- Closes the window in a rover's lower tail and carries the controls.
- Datum: middle of the belly's rear edge; u across, v up the slope, mm.
- It lies behind a metal frame. The frame's window is 158 wide at most and, on the middle line, open from v = 10.5 to 68.
- Screws: M2.5 through the frame at (0, 73.3) and (±56.5, 10.5), with nuts behind.
- Main switch: 20 mm thread at (46, 44). Stop button: 16 mm thread at (0, 50). Charging socket: M8 at (−46, 44). Each has a nut behind and 8 mm of thread.
- Room inside the body: half-width 86.5 at v = 6.5 and 65.5 at v = 80.3; a joint block starts at v = 80.7.
- Load: a 100 N slap on the stop button.
- It must not conduct near the switch tabs. Dusty air. Five a year.

Phenolic laminate insulates the switch tabs and is stiff for its mass. The part is flat, so it is drilled and routed from sheet.

The slap sets the thickness. It pushes the panel away from its frame, so the three screws carry it. The button is 23 mm below the top screw and 40 mm above the lower two. With about 60 mm of width helping, less the button's 16 mm hole, 2 mm sheet sees 100 × 23 × 40 / 63 / 29 = 50 MPa. A 1 mm sheet would see four times that, more than I trust the laminate to bear. The controls' 8 mm threads still reach well through 2 mm and their nuts.

The outline is a trapezium, 172 mm wide at the foot, 130 at the top and 73.8 high, with 2 mm corners. It laps the window on all sides and stays just inside the side walls and below the joint block.

The control holes are 20.2, 16.2 and 8.2 mm, 0.2 mm over the threads. Three 2.9 mm holes take the frame's screws, whose nuts hold the panel against a push on the button.

CAD program (build123d, mm):

```python
"""Tail panel."""

from functools import cache
from build123d import *

SWITCH_PANEL = 2
CLEAR = {2: 2.4, 2.5: 2.9, 3: 3.4, 4: 4.5, 5: 5.5}  # ISO 273 medium holes


def pairs(*points):
    """Each point and its twin across x = 0."""
    return [(side * x, *rest) for x, *rest in points for side in ((1, -1) if x else (1,))]


def symmetric(*points):
    """A closed outline from its half at x > 0."""
    return [*points, *((-x, *rest) for x, *rest in points[::-1])]


TAIL_SCREWS = pairs((0, 73.3), (56.5, 10.5))
LOWER_PANEL = symmetric((86, 6.5), (65, 80.3))
MAIN_SWITCH, STOP_SWITCH, CHARGE_JACK = (46, 44), (0, 50), (-46, 44)
CUT = Mode.SUBTRACT


def outline(points, radius=0, plane=Plane.XY):
    """A polygon with rounded corners; a third number gives a corner its own radius."""
    if sum(a[0] * b[1] - a[1] * b[0] for a, b in zip(points, [*points[1:], points[0]])) < 0:
        points = points[::-1]
    with BuildSketch(plane, mode=Mode.PRIVATE) as sketch:
        Polygon(*(p[:2] for p in points), align=None)
        for x, y, *own in points:
            if size := own[0] if own else radius:
                fillet(sketch.vertices().sort_by_distance((x, y, 0))[0], size)
    return sketch.sketch


def plate(sketch, thickness, *patterns):
    """A flat piece under z = 0; each pattern is a hole's diameter and its places."""
    with BuildPart() as piece:
        extrude(sketch, -thickness)
        for diameter, points in patterns:
            with Locations(*points):
                Hole(diameter / 2)
    return piece.part


@cache
def make_tail_panel():
    with BuildSketch() as sheet:
        add(outline(LOWER_PANEL, 2))
        with Locations(MAIN_SWITCH):
            Circle(20.2 / 2, mode=CUT)  # round rocker switch
    return plate(sheet.sketch, SWITCH_PANEL, (CLEAR[2.5], TAIL_SCREWS), (16.2, [STOP_SWITCH]), (8.2, [CHARGE_JACK]))


result = make_tail_panel()
```
